- This part covers a 60 mm cell culture dish, lets gas in and keeps falling dust out. Light for a microscope passes through it.
- Datum: the dish's flat rim, 13.3 mm above the bench. The rim is 54.8 mm outside with a 0.9 mm wall, its edges rounded 0.2 mm; the wall narrows downwards by 2° a side.
- It goes on and off one-handed, turned any way, with less than 0.04 N of hold. A light nudge must not knock it off.
- Class limits: 6 to 10.5 mm high, 1 to 3 mm wider inside than the rim. It may rise 3 mm above the rim.
- Another dish stands on top, on a foot ring 53.9 mm outside, about 0.7 mm wide and 1.0 mm high. It must not slide off. The stack presses with 3 N.
- Humid air at 4 to 40 °C, ethanol wipes, gamma sterilising.
- Yearly need: 20 million, at low cost.

With under 0.04 N of hold allowed, no catch is possible: weight holds the lid down and its skirt keeps it centred. Clear medical polystyrene, injection moulded with 0.8 mm walls, brings it to about 3.7 g, or 0.036 N.

Three lugs under the panel rest on the rim. They cannot rock, and they keep a 0.4 mm gas gap at any angle.

The skirt is 56.8 mm inside at the mouth for easy aim, then steps in to 56.0 mm, leaving 0.6 mm a side at the rim. At 10 mm high it overlaps the wall by 8 mm, which limits tilt and makes dust climb. That leaves only 5.3 mm of dish wall to grip.

On top, a 0.8 mm lip surrounds the foot above with 0.3 mm a side. The gate pad sits in a notch in this lip, offset outward so that it can't bulge into that play. A bead stiffens the mouth and gives the stripper ring a wider edge to push.

The part in FreeCAD (millimetres):

```python
"""Lid. The skirt's edge lies on z = 0, open downward."""

import FreeCAD as App
import Part
from FreeCAD import Vector
from math import hypot, radians, sin, tan

BASE_D = 54.8
BASE_H = 13.3
BASE_DRAFT = 2
NOTCH_R = 6
NOTCH_H = 0.3
LID_D = 57.5  # at the top
LID_H = 10.0
LID_WALL = 0.8
PANEL = 0.8
SKIRT_DRAFT = 1.5  # close to the base's wall, so that a nudged lid can't tip off the rim
STEP_Z = 5.6  # slope from the collar out to the lower skirt
STEP_H = 0.4
STEP_W = 0.2
STEP_R = 0.5
BEAD_D = 59.4  # stiffens the mouth
BEAD_H = 0.8
LIP_W = 0.8  # stacking lip
LIP_H = 0.8
STACK_PLAY = 0.3  # a side, between the lip and the foot that stands in it
LUGS = 3
LUG_AT = 90  # the first lies at the rear
LUG_FROM = 25.0  # radius of the inner end
LUG_W = 0.8
VENT = 0.4  # height of the lugs, and so the gap over the rim
GATE_AT = -90
PAD_D = 1.2
PAD_OFF = 0.25  # from the middle of the ring, away from the flank that locates a stack
RIB_DRAFT = 5
EDGE_R = 0.2  # edges, and the roots of lip, bead and lugs
ROOT_R = 0.3  # inside corner between panel and skirt

ORIGIN = Vector(0, 0, 0)
AXIS = Vector(0, 0, 1)


def lean(height, draft):
    return height * tan(radians(draft))


RIM_R = BASE_D / 2
SOLE_R = RIM_R - lean(BASE_H, BASE_DRAFT)
LIP_R = SOLE_R + STACK_PLAY + LIP_W / 2  # middle of the ring
LID_GATE_R = LIP_R + PAD_OFF
TOP_Z = LID_H - LIP_H
CEILING = TOP_Z - PANEL


def collar_r(z):
    """Outside of the lid above its step."""
    return LID_D / 2 + lean(TOP_Z - z, SKIRT_DRAFT)


def skirt_r(z):
    """Outside of the lid below its step."""
    return collar_r(z) + STEP_W


def rounded(corners):
    """Face in the XZ plane from pairs of a point (r, z) and its corner radius."""
    points = [Vector(r, 0, z) for (r, z), _ in corners]
    bends = []
    for i, (_, radius) in enumerate(corners):
        p = points[i]
        if not radius:
            bends.append((p, p, p))
            continue
        u = (points[i - 1] - p).normalize()
        v = (points[(i + 1) % len(points)] - p).normalize()
        half = u.getAngle(v) / 2
        trim = radius / tan(half)
        middle = p + (u + v).normalize() * (radius / sin(half) - radius)
        bends.append((p + u * trim, middle, p + v * trim))
    edges = []
    for i, (start, middle, end) in enumerate(bends):
        if corners[i][1]:
            edges.append(Part.Arc(start, middle, end).toShape())
        edges.append(Part.LineSegment(end, bends[(i + 1) % len(bends)][0]).toShape())
    return Part.Face(Part.Wire(edges))


def slot(width, z):
    """Outline of a lug along +x; the centres of its ends stay put."""
    a = Vector(LUG_FROM + LUG_W / 2, 0, z)
    b = Vector(LUG_FROM + lug_l - LUG_W / 2, 0, z)
    side = Vector(0, width / 2, 0)
    end = Vector(width / 2, 0, 0)
    return Part.Wire([
        Part.LineSegment(a - side, b - side).toShape(),
        Part.Arc(b - side, b + end, b + side).toShape(),
        Part.LineSegment(b + side, a + side).toShape(),
        Part.Arc(a + side, a - end, a - side).toShape(),
    ])


mouth = [(skirt_r(0) - LID_WALL, 0), (BEAD_D / 2, 0)]
bead = [(BEAD_D / 2 - lean(BEAD_H, RIB_DRAFT), BEAD_H), (skirt_r(BEAD_H), BEAD_H)]
step = [(skirt_r(STEP_Z), STEP_Z), (collar_r(STEP_Z + STEP_H), STEP_Z + STEP_H)]
shoulder = (LID_D / 2, TOP_Z)
lip_roots = [(LIP_R + side * LIP_W / 2, TOP_Z) for side in (-1, 1)]
lip_crest = [(LIP_R + side * (LIP_W / 2 - lean(LIP_H, RIB_DRAFT)), LID_H) for side in (-1, 1)]
ceiling_edge = (collar_r(CEILING) - LID_WALL, CEILING)
step_inside = [(r - LID_WALL, z - STEP_H / 2) for r, z in reversed(step)]
lug_l = LID_D / 2 - LID_WALL / 4 - LUG_FROM  # runs into the collar

lip = [lip_roots[1], lip_crest[1], lip_crest[0], lip_roots[0]]
section = rounded(
    [(p, EDGE_R) for p in mouth + bead]
    + [(p, STEP_R) for p in step]
    + [(p, EDGE_R) for p in [shoulder] + lip]
    + [((0, TOP_Z), 0), ((0, CEILING), 0), (ceiling_edge, ROOT_R)]
    + [(p, STEP_R) for p in step_inside]
)
lid = section.revolve(ORIGIN, AXIS, 360)

lug = Part.makeLoft(
    [slot(LUG_W, CEILING), slot(LUG_W - 2 * lean(VENT, RIB_DRAFT), CEILING - VENT)], True, True
)
lugs = [lug.rotated(ORIGIN, AXIS, LUG_AT + i * 360 / LUGS) for i in range(LUGS)]
lid = lid.multiFuse(lugs).removeSplitter()

# where the lugs meet the collar; the fillet runs on along their roots on the ceiling
lug_roots = [
    e for e in lid.Edges
    if e.Length < LUG_W
    and hypot(e.CenterOfMass.x, e.CenterOfMass.y) > ceiling_edge[0] - ROOT_R
    and abs(e.CenterOfMass.y) > LUG_W  # not the seams of the revolved faces
]
lid = lid.makeFillet(EDGE_R, lug_roots)

pad = Part.makeCone(
    PAD_D / 2, PAD_D / 2 - lean(LIP_H, RIB_DRAFT), LIP_H, Vector(LID_GATE_R, 0, TOP_Z)
).rotated(ORIGIN, AXIS, GATE_AT)
notch = Part.makeCylinder(
    NOTCH_R, 3 * LIP_W, Vector(LIP_R - 1.5 * LIP_W, 0, LID_H - NOTCH_H + NOTCH_R), Vector(1, 0, 0)
).rotated(ORIGIN, AXIS, GATE_AT)
lid = lid.fuse(pad).removeSplitter().cut(notch)

result = lid
Part.show(result)
```
